Two a year are needed of the bracket that hangs a stepper motor on a vertical plate and holds the feet of two guide rods.

Origin: the motor's axis in its mounting face; x to the rear, z up.
- Motor: NEMA 17, 42.3 mm square, 0.4 kg, M3 threads on a 31 mm square, pilot 22 mm across and 2 mm high.
- Plate: its face is at x = 22, with M4 bolts from behind at y = ±9.5, z = 26.5.
- Rods: 6 mm, at y = ±16.5, their ends standing on the motor's face. Together they pull forward with 52 N.
- Coupling: 19 mm across, from z = 6.5 to 31.5. A 4.5 mm gauge is slid under it from the front, on to the pilot.
- A carriage's heel, 12 mm wide, from x = 16.3 to 21.3, must be stopped at z = 35 with 105 N.
- Dry room, short strokes with long pauses.

At two a year this is a print, in PETG, built up from the motor's face. The base is 4 mm thick, with a 22.3 mm hole for the pilot and a 12 mm slot to the front that lets the gauge in.

The rods need more grip than 4 mm, so bosses make their seats 10 mm deep. These are reamed to 5.95 mm for a light press. The bosses start 11.85 mm from the axis, 2.35 mm clear of the coupling.

The rear wall is 3 mm thick and ends at z = 35, where its top edge stops the heel: 105 N on 12 × 2.3 mm is 3.8 MPa. The rods' pull bends this wall at the bolts. Alone it would see 52 × 21.5/(33.3 × 3²/6) = 22 MPa across the layers, too much for a print. Two 2 mm gussets at the sides stiffen it and leave room for washers on the motor's screws.

CAD program (CadQuery, mm):

```python
"""Motor bracket. The origin is the middle of the motor's face."""

import cadquery as cq

PLATE_T = 5
CLEAR = {2.5: 2.9, 3: 3.4, 4: 4.5, 5: 5.5}
PRESS = 0.05  # interference of steel in a printed seat
SCREW_X = -27
MOTOR_W = 42.3
MOTOR_HOLES = 31
MOTOR_PILOT = 22
MOTOR_CHAMFER = 4
MOTOR_SCREWS = [(i * MOTOR_HOLES / 2, j * MOTOR_HOLES / 2) for i in (-1, 1) for j in (-1, 1)]
BACK = -SCREW_X - PLATE_T  # from the motor's axis to the plate's face
BRACKET_T, BRACKET_WALL, BRACKET_H, BRACKET_BOSS, BRACKET_SLOT, GUSSET_T = 4, 3, 35, 10, 12, 2
BRACKET_SCREWS = [(y, 26.5) for y in (-9.5, 9.5)]
ROD_D = 6
ROD_Y = 16.5
ROD_SEAT = ROD_D - PRESS
RODS = [(0, -ROD_Y), (0, ROD_Y)]
STANDING = (False, True, False)


def web(points, y):
    """Extrudes (x, z) points between two y."""
    return cq.Workplane("XZ", origin=(0, max(y), 0)).polyline(points).close().extrude(abs(y[1] - y[0]))


half, wall = MOTOR_W / 2, BACK - BRACKET_WALL
part = (
    cq.Workplane("XY", origin=(-half, 0, 0))
    .box(BACK + half, MOTOR_W, BRACKET_T, centered=STANDING)
    .edges("|Z and <X")
    .chamfer(MOTOR_CHAMFER)
)
part = part.union(
    cq.Workplane("XY", origin=(wall, 0, 0)).box(BRACKET_WALL, MOTOR_W, BRACKET_H, centered=STANDING)
)
for s in (-1, 1):
    part = part.union(
        web([(-11.4, BRACKET_T), (4.8, BRACKET_T), (4.8, BRACKET_BOSS), (-4.8, BRACKET_BOSS)], (s * (2 * ROD_Y - half), s * half))
    ).union(
        web([(4.8, BRACKET_T), (BACK, BRACKET_T), (BACK, BRACKET_H), (BACK - 0.8, BRACKET_H), (4.8, BRACKET_BOSS)], (s * (half - GUSSET_T), s * half))
    )

pilot = MOTOR_PILOT + 0.3
part = (
    part.faces("<Z")
    .workplane(origin=(0, 0, 0))
    .cskHole(pilot, pilot + 2 * 0.3, 90)  # NEMA 17 pilot
    .cut(cq.Workplane("XY", origin=(-half, 0, 0)).box(half, BRACKET_SLOT, BRACKET_T, centered=STANDING))
)
part = (
    part.copyWorkplane(cq.Workplane("XY", origin=(0, 0, BRACKET_T)))
    .pushPoints(MOTOR_SCREWS)
    .hole(CLEAR[3])
    .copyWorkplane(cq.Workplane("XY", origin=(0, 0, BRACKET_BOSS)))
    .pushPoints(RODS)
    .cskHole(ROD_SEAT, ROD_SEAT + 2 * 0.3, 90)
    .copyWorkplane(cq.Workplane("YZ", origin=(BACK, 0, 0)))
    .pushPoints(BRACKET_SCREWS)
    .hole(CLEAR[4])
)

result = part
```
